After the coils are in, each stator slot of a 575 V motor must be closed so that no wire can reach the rotor or touch the earthed steel at the slot mouth.

Radii are from the motor axis:
- Stator bore 29 mm; rotor surface 28.7 mm, turning at up to 1,800 rpm.
- Slot mouth 2.2 mm wide, between tooth tips that end at 30 mm.
- Inside the tips the slot is already lined with paper, whose edges stop at 30 mm. The lined width is 3.76 mm at 30 mm and grows by 0.26 mm for each millimetre outward.
- Steel length 56 mm, liner length 62 mm.

At least 3 mm of surface path from wire to steel. Class H, 180 °C, varnished in place. It slides in from the end, together with the coils. Yearly need: 720,000, at 24 a motor.

A flat strip would close the mouth but leave wires close to the liner's edges, where the steel begins. I fold the strip to a U with its back to the mouth, so that its legs lap the liner from inside. They reach radius 33.5 mm. A leak path must run back from there to the liner's edge at 30 mm: 3.5 mm against the 3 asked for.

The back is an arc of 2.1 mm radius. It rests behind the tooth tips and bulges slightly into the mouth, to radius 29.7 mm, so it stays 0.7 mm outside the bore and clear of the rotor.

Aramid paper suits the temperature. At 0.3 mm it has some stiffness for the push along the slot, and the folded section adds more. It is 62 mm long, as the liner is, so the overlap continues past the steel at both ends. Cut from strip and folded hot, it needs no other operation.

The model, in CadQuery:

```python
"""Slot wedge. A U whose legs lap the liner from inside: over 3 of creepage from wire to iron."""

from math import cos, radians, sin, tan
import cadquery as cq

CORE_L = 56
SLOTS = 24
TOOTH_W = 3.6
SLOT_FROM = 30
FLANK = 180 / SLOTS
LINER_T, LINER_L = 0.25, CORE_L + 6
WEDGE_T, WEDGE_H, WEDGE_AT = 0.3, 3.5, 31.8
WEDGE_R = WEDGE_AT * sin(radians(FLANK)) - TOOTH_W / 2 - LINER_T


def slope(degrees):
    return tan(radians(degrees))


def polar(r, degrees):
    return r * cos(radians(degrees)), r * sin(radians(degrees))


def wedge_outline(inset=0):
    leg_x = SLOT_FROM + WEDGE_H
    leg_y = leg_x * slope(FLANK) - (TOOTH_W / 2 + LINER_T + inset) / cos(radians(FLANK))
    dx, bend_y = polar(WEDGE_R - inset, 90 + FLANK)
    bend_x = WEDGE_AT + dx
    return (
        cq.Workplane("XY")
        .moveTo(bend_x, bend_y)
        .lineTo(leg_x, leg_y)
        .lineTo(leg_x, -leg_y)
        .lineTo(bend_x, -bend_y)
        .threePointArc((WEDGE_AT - WEDGE_R + inset, 0), (bend_x, bend_y))
        .close()
    )


wedge = (
    wedge_outline()
    .extrude(LINER_L / 2, both=True)
    .cut(wedge_outline(WEDGE_T).extrude(LINER_L / 2, both=True))
)

result = wedge
```
